- Holds a drone's 8.5 kg battery behind its frame; the battery drops in from above.
- Datum: middle of the frame's flat, upright rear face; x across, y rearward, z up. Sizes in mm.
- Frame: M4 threads at x ±110 and ±124, z -25, 0 and 25; top edge at z 32.5; cables leave at the datum through a 34 hole.
- Battery: y 7 to 119, underside at z -112, 262 wide up to z -7 and 298 above. Its underside is recessed 4.5 deep over the middle 120.
- Two guides, 6 thick and 30 wide, at y 63, with M4 threads at z -90 and -40; their inner faces are 254 apart, and stand in upright grooves in the battery's sides.
- Connector on the cradle's rear side, M4 at x ±25, z 0.
- Battery catch: 24 wide hook, pulling up at z 55.
- Radar, 80 g, looking down: M3 at x ±38, y 44.
- Landing: 250 N down.
- Wet, outdoors. 300 a year.

One bent sheet can reach the frame, both sides and the underside of the battery, so I cut and bend it from 3 mm 5052-H32, which takes a 3 mm inside radius.

The back wall bolts on with twelve M4 screws. Its sides are 266 mm apart inside, which leaves 6 mm for each guide, and stop at z -10, below the battery's wider part. Each side turns in at the bottom as a 26 mm ledge. Half of 250 N, about 15 mm from the side wall, bends a ledge 105 mm long to only 12 N/mm². The middle stays open except for a 100 mm wide shelf from the back wall, with two clinch nuts for the radar; the battery's recess clears them.

A tab rises above the frame with a 27 x 14 mm window, whose upper edge at z 55 holds the hook. Large windows in wall and sides save weight. Tumbling and anodising finish it.

The part in build123d (millimetres):

```python
"""Battery cradle. Here z starts at its underside, 115 below the brief's datum; x and y are the brief's."""

import math
from collections import namedtuple
from build123d import *

ARM_Z = 475
FRAME = 188  # from the drone's middle to the frame's rear face
RAIL_H = 65
FRAME_TOP = ARM_Z + RAIL_H / 2
SPLICE_COLUMNS = (110, 124)
SPLICE_ROWS = (-25, 0, 25)
BUSHING_D = 34
CRADLE_T, CRADLE_HALF, CRADLE_DEPTH, CRADLE_FLOOR, CRADLE_SIDE_TOP, CRADLE_LEDGE, CRADLE_SHELF = 3, 136, 119, 360, 465, 26, 50
GUIDE_Y = 251
GUIDE_SCREWS = (385, 435)
CATCH_Z = 530
CATCH_W = 24
CATCH_TAB = 26
RADAR_Y, RADAR_SCREWS = 232, 38
PLUG_SCREWS = 25
PITCH = {3: 0.5, 4: 0.7, 5: 0.8, 6: 1.0}
CLEAR = {3: 3.4, 4: 4.5, 5: 5.5, 6: 7}
CLINCH_HOLE = 4.2
Z = Vector(0, 0, 1)
CUT = Mode.SUBTRACT
BOTH = (1, -1)
Bore = namedtuple("Bore", "at along d depth tapped blind", defaults=(False, False))


def outline(points, r=0):
    """A closed polygon, its corners rounded by r."""
    turning = sum(a[0] * b[1] - a[1] * b[0] for a, b in zip(points, points[1:] + points[:1]))
    with BuildSketch() as s:
        Polygon(*(points if turning > 0 else points[::-1]), align=None)
        if r:
            fillet(s.vertices(), r)
    return s.sketch


def circles(d, *centres):
    with BuildSketch() as s:
        with Locations(*(centres or [(0, 0)])):
            Circle(d / 2)
    return s.sketch


def span(u0, u1, v0, v1, r=0):
    return outline([(u0, v0), (u1, v0), (u1, v1), (u0, v1)], r)


def rectangle(w, h, r=0):
    return span(-w / 2, w / 2, -h / 2, h / 2, r)


def pad(plane, sketch, start, end, mode=Mode.ADD):
    return extrude(plane.offset(start) * sketch, end - start, dir=plane.z_dir, mode=mode)


def pad_x(sketch, start, end, mode=Mode.ADD):
    """The sketch lies in y, z."""
    return pad(Plane.YZ, sketch, start, end, mode)


def pad_y(sketch, start, end, mode=Mode.ADD):
    """The sketch lies in x, z."""
    return pad(Plane.XZ, sketch, -end, -start, mode)


def pad_z(sketch, start, end, mode=Mode.ADD):
    return pad(Plane.XY, sketch, start, end, mode)


def drill(bores):
    """Holes; a blind thread has three pitches of core hole under it."""
    tools = []
    for b in bores:
        mouth = Plane(b.at, z_dir=b.along)
        tools.append(Solid.make_cylinder(b.d / 2, b.depth, mouth))
        if b.blind:
            tools.append(Solid.make_cylinder((b.d - PITCH[b.d]) / 2, 3 * PITCH[b.d], mouth.offset(b.depth)))
    add(tools, mode=CUT)


CRADLE_HOLES = [Bore((s * RADAR_SCREWS, RADAR_Y - FRAME, 0), Z, CLINCH_HOLE, CRADLE_T) for s in BOTH]
CRADLE_SHELF_L, CRADLE_LEDGE_START = 70, 14


def cradle_wall_holes():
    level = ARM_Z - CRADLE_FLOOR
    screws = circles(CLEAR[4], *[(s * u, level + z) for s in BOTH for u in SPLICE_COLUMNS for z in SPLICE_ROWS], (PLUG_SCREWS, level), (-PLUG_SCREWS, level))
    windows = [span(s * 15, s * 112, 20, 72, 10) for s in BOTH] + [span(s * 38, s * 98, level - 22, level + 20, 8) for s in BOTH]
    return screws + circles(BUSHING_D, (0, level)) + windows + Pos(0, CATCH_Z - CRADLE_FLOOR) * span(-CATCH_W / 2 - 1.5, CATCH_W / 2 + 1.5, -14, 0, 0.5)


def cradle_side_holes(u):
    return circles(CLEAR[4], *[(u, z - CRADLE_FLOOR) for z in GUIDE_SCREWS]) + span(u + math.copysign(20, u), u + math.copysign(47, u), 22, 92, 8)


def catch_tab():
    return span(-CATCH_TAB, CATCH_TAB, FRAME_TOP - CRADLE_FLOOR - 10, CATCH_Z - CRADLE_FLOOR + 7, 4)


t, half, top, side = CRADLE_T, CRADLE_HALF, FRAME_TOP - CRADLE_FLOOR, CRADLE_SIDE_TOP - CRADLE_FLOOR
channel = span(-half, half, 0, 300, 2 * t) - span(t - half, half - t, t, 310, t)
with BuildPart() as p:
    pad_z(channel & span(-half, half, 0, CRADLE_DEPTH), 2 * t, side)
    pad_y(span(2 * t - half, half - 2 * t, side, top) - [span(s * (half - 3 * t), s * half, side, side + t) for s in BOTH] + catch_tab(), 0, t)
    pad_y((channel & span(-half, half, 0, 2 * t)) - rectangle(2 * (half - CRADLE_LEDGE), 20), CRADLE_LEDGE_START, CRADLE_DEPTH)
    pad_x((Pos(half, 0) * channel) & span(0, CRADLE_SHELF_L, 0, 2 * t), -CRADLE_SHELF, CRADLE_SHELF)
    pad_y(cradle_wall_holes(), 0, t, CUT)
    pad_x(cradle_side_holes(GUIDE_Y - FRAME), -half, half, CUT)
    drill(CRADLE_HOLES)

result = p.part
```
